One servo has to move both fingers of a gripper. This crank sits on the servo, pushes one finger, and drives a second crank that pushes the other.

- Datum: the servo's axis. The horn below is a 20 mm disc with M3 threads on a 14 mm circle and a 5.6 mm screw head in its centre.
- The finger's pin is an M3 screw, 31 mm from the axis.
- The second crank's axis is 29.8 mm away, at a right angle to the arm when the gripper is shut. It must turn equally and oppositely through 63°. Assembly may shift the centres by 0.4 mm.
- A link 3.5 mm wide, with 7.5 mm eyes, moves in the same plane. It stays parallel to the arm, and at the closest its centre line is 9.65 mm from the arm's. Its nearer eye turns on a fixed pin, 23.1 mm from the servo's axis.
- The servo stalls at 1 N m, and all of it may go to the far finger.
- 800 a year; runs dry.

Teeth give equal and opposite motion without a second servo. Seventeen teeth of module 1.75 to the full circle have a pitch diameter of 29.75 mm, which suits the 29.8 mm centres. Only seven are cut: 63° uses three pitches, and the rest keep the mesh full at both ends.

The teeth are thinned for 0.3 mm of backlash, so the flanks let the centres close by 0.45 mm. Roots of the usual 12.69 mm radius wouldn't: they are round, and while one flank drives, a corner of the tooth's 1 mm wide tip would meet them after 0.33 mm, 0.07 mm short of what assembly may shift. So the roots are cut 0.1 mm deeper, to 12.59 mm, and the corners stay clear up to 0.45 mm. The second crank's designer is asked for the same 12.59 mm, as this crank's tips run in its roots.

At stall the tooth force is 1,000 / 14.9 = 67 N. On a 2 mm face, with a form factor of 0.24 for the thinned tooth on its deeper root, the root sees 67 / (2 × 1.75 × 0.24) = 80 MPa. 6061-T4 sheet bears that, so the crank is milled from 2 mm plate.

The arm is 8.5 mm wide and clears the link's nearer eye by 1.65 mm when shut. The 8 mm centre hole goes round the horn's screw head, and two M3 screws in line with the arm take the torque.

The part in build123d (millimetres):

```python
"""Drive crank."""

from math import acos, cos, degrees, pi, radians, sin, tan
from build123d import *

T = 2
PATTERN_R = 7
CENTRE_HOLE = 8  # clears the head of the horn's screw
M3_HOLE = 3.2
MODULE = 1.75
TEETH = 17
PRESSURE = 20
BACKLASH = 0.3  # half of it is taken off each tooth, here and on the second crank
ROOT_R = MODULE * (TEETH / 2 - 1.25) - 0.1  # deeper than usual: the corners of the second crank's tips stay clear
CRANK = 31
CRANK_W = 8.5
CRANK_FILLET = 1.1


def polar(r, angle):
    return r * cos(radians(angle)), r * sin(radians(angle))


def toothed_disc(first, count):
    """A disc with count involute teeth, the first at that angle."""
    pitch_r, step = MODULE * TEETH / 2, 360 / TEETH
    base_r, tip_r = pitch_r * cos(radians(PRESSURE)), pitch_r + MODULE

    def involute(r):
        return tan(acos(base_r / r)) - acos(base_r / r)

    def flank(at, way):
        half = pi / (2 * TEETH) - BACKLASH / (4 * pitch_r) + involute(pitch_r)
        return [polar(r, at + way * degrees(half - involute(r))) for r in (base_r, pitch_r + MODULE / 6, tip_r)]

    last = first + (count - 1) * step
    with BuildSketch() as disc:
        with BuildLine():
            for at in (first + k * step for k in range(count)):
                ThreePointArc(*flank(at, -1))
                Line(flank(at, -1)[2], flank(at, 1)[2])
                ThreePointArc(*flank(at, 1))
                if at < last - 1:
                    ThreePointArc(flank(at, 1)[0], polar(ROOT_R, at + step / 2), flank(at + step, -1)[0])
            for at, way in ((first, -1), (last, 1)):
                RadiusArc(flank(at, way)[0], polar(ROOT_R, at + way * step * 0.6), way * MODULE * 0.8)
            ThreePointArc(polar(ROOT_R, last + step * 0.6), polar(ROOT_R, (first + last) / 2 + 180), polar(ROOT_R, first - step * 0.6))
        make_face()
    return disc.sketch


first = 180 - 2 * 360 / TEETH
count = 7
centre = CENTRE_HOLE

with BuildPart() as part:
    with BuildSketch() as plan:
        add(toothed_disc(first, count))
        SlotCenterPoint((0, CRANK / 2), (0, CRANK), CRANK_W)
        fillet([v for v in plan.vertices() if abs(abs(v.X) - CRANK_W / 2) < 0.01 and 0 < v.Y < ROOT_R], CRANK_FILLET)
    extrude(amount=T)
    Hole(centre / 2)
    with Locations((0, -PATTERN_R), (0, PATTERN_R), (0, CRANK)):
        Hole(M3_HOLE / 2)

result = part.part
```
